- This part carries a drone's whole camera gimbal on four soft rubber balls.
- Datum: the pan axis.
- Balls: below the part at X ±88, Y ±60 mm. Their necks are 9 mm and button into sheet 2.5 to 3 mm thick.
- Each ball stands in a housing that is open toward the centre, 25 mm wide inside. Its outer wall is at X ±99. The part must be free to sway there.
- Pan drive: stands on top, with a 40 mm spigot 1 mm long and four M3 threads on a 47 mm circle at 45°. Its 25 mm shaft points down through the part.
- Load: 2.7 kg in flight; 27 N a ball in a 4.1 g landing.
- Light. 50 a year.

Everything attaches in one plane, so a flat plate does the job. I rout it from 3 mm phenolic laminate, the thickest sheet the balls' necks accept, because stiffness grows with the cube of thickness.

A 40.05 mm hole centres the drive by its spigot and lets the shaft through. Four 3.4 mm holes take its screws. From there the plate spreads to four ends, 18 mm wide, each with a 9 mm hole. In the housings this leaves 3.5 mm at each side and 2.5 mm at the end for sway.

Two windows of 22 × 64 mm lighten it by about 11 g. They leave a neck about 15 mm wide on the way to each ball, some 59 mm from it. There 27 N gives 1.6 N m on a modulus of 23 mm³, or 70 MPa; hanging in flight it is 17 MPa. In a hard landing that leaves little margin, so the windows should not grow. Corners are rounded by 8 mm, so no notch starts a crack.

CAD program (CadQuery, mm):

```python
"""Spider."""

import math
import cadquery as cq

THICK = 3
CLEAR = {2: 2.4, 2.5: 2.9, 3: 3.4, 4: 4.5}
PILOT_PLAY = 0.05
BUFFER_AT = (88, 60)
BUFFER_NECK = 9
SPIDER_R, SPIDER_ARM, SPIDER_WAIST = 33, 18, 63
SPIDER_WINDOW_X, SPIDER_WINDOW = 44, (22, 64)
DRIVE_PCD = 47
SPIGOT_D = 40


def polar(r, angle):
    return r * math.cos(math.radians(angle)), r * math.sin(math.radians(angle))


def bolt_circle(d, start=45):
    return [polar(d / 2, start + 90 * k) for k in range(4)]


def corners(x, y):
    return [(i * x, j * y) for i in (-1, 1) for j in (-1, 1)]


x, y = BUFFER_AT
w = SPIDER_ARM / 2
quarter = [(SPIDER_WAIST, y - w), (x + w - 0.5, y - w), (x + w - 0.5, y + w), (SPIDER_WAIST - 10, y + w), (17, SPIDER_R)]
half = quarter + [(-a, b) for a, b in quarter[::-1]]

windows = (
    cq.Workplane("XY")
    .rarray(2 * SPIDER_WINDOW_X, 1, 2, 1)
    .rect(*SPIDER_WINDOW)
    .extrude(THICK)
    .edges("|Z")
    .fillet(8)
)

plate = (
    cq.Workplane("XY")
    .polyline(half + [(-a, -b) for a, b in half])
    .close()
    .extrude(THICK)
    .edges("|Z")
    .fillet(8)
    .faces(">Z")
    .workplane(origin=(0, 0, 0))
    .pushPoints(corners(x, y))
    .hole(BUFFER_NECK)
    .pushPoints(bolt_circle(DRIVE_PCD))
    .hole(CLEAR[3])
    .pushPoints([(0, 0)])
    .hole(SPIGOT_D + PILOT_PLAY)
    .cut(windows)
)

result = plate
```
